A robot's hip and knee drives carry their electronics on a round board at the rear, and this piece covers it. The board, 79 mm across and 1.6 mm thick, lies on the drive's end face, 96 mm across at the hips and 110 at the knees; its parts and plugs need 12 mm more. Four M4 screws at 45° and, on some drives, two 4 mm dowels at 30° and 150° come out of that face on an 88 mm circle. Wires leave along the axis or sideways at 270°, in cables of about 5 mm. Some drives hang by this end from a bracket with a 48 mm central hole, so the screws' clamping force, 70 N m of torque and 190 N m of tilt pass here. Yearly need: 400.

Since a drive may hang by this end, the cover is part of the load path and not just a lid. It is turned from 6061 with an 8 mm wall, 80 mm inside and 96 outside. That leaves 1.75 mm of metal on each side of the 4.5 mm screw holes, and the bracket's clamping force goes straight down the wall. With 5.8 kN in each M4 screw, of class 10.9, the four keep the wall pressed to the drive up to about 300 N m of tilt, even with the notch described below, so 190 N m does not lift it.

The height is the sum of what lies inside: 1.6 mm of board, 12 mm of parts and a 1.4 mm end, 15 mm in all. A 48 mm window in the end matches the bracket's hole and lets wires out along the axis.

For the sideways exit a 32 mm wide notch is milled through the wall, 13.6 mm high. The thin end stays whole across it. The notch lies opposite the dowels and 13 mm clear of the nearest screw holes.

CAD program (FreeCAD, mm):

```python
"""Driver cap 96. The wires leave through its middle, or through the notch in its side.

The drive's end face is at z = 0, and the cap reaches away from it to z = -15.
"""

import math
import FreeCAD as App
import Part
from FreeCAD import Vector

Z = Vector(0, 0, 1)


def circle_of(d, count, start=0, z=0):
    """Places on a bolt circle."""
    angles = [math.radians(start + 360 * k / count) for k in range(count)]
    return [Vector(d / 2 * math.cos(a), d / 2 * math.sin(a), z) for a in angles]


def turn(*profile):
    """A round body from corners (radius, z)."""
    points = [Vector(radius, 0, z) for radius, z in profile]
    return Part.Face(Part.makePolygon(points + points[:1])).revolve(Vector(0, 0, 0), Z, 360)


def drill(places, d, depth):
    """Holes that go down from each place."""
    return [Part.makeCylinder(d / 2, depth, place - Z * depth) for place in places]


CLEAR = {2: 2.4, 2.5: 2.9, 3: 3.4, 4: 4.5, 5: 5.5, 6: 6.6}
LEAD_IN = 0.4
BOARD = 1.6
CAP_END = 1.4

outside, bore, room, thread, bolt_circle = 96, 80, 12, 4, 88  # room over the board
back_dowel = 4

r, inside, notch, c = outside / 2, bore / 2, outside / 6, LEAD_IN
window = max(outside / 4, 18)  # radius of the opening in the cap, which the wires' loop from the plug to the tube needs
height = BOARD + room + CAP_END

cap = turn((r - c, 0), (inside, 0), (inside, CAP_END - height), (window, CAP_END - height), (window, c - height),
           (window + c, -height), (r - c, -height), (r, c - height), (r, -c))
cuts = [Part.makeBox(2 * notch, r + 1, height - CAP_END, Vector(-notch, -r - 1, CAP_END - height))]
cuts += drill(circle_of(bolt_circle, 4, 45), CLEAR[thread], height)
# Two that are not opposite each other, so that the module fits one way round.
cuts += drill(circle_of(bolt_circle, 3, 30)[:2], back_dowel, height)

result = cap.cut(cuts).removeSplitter()
Part.show(result)
```
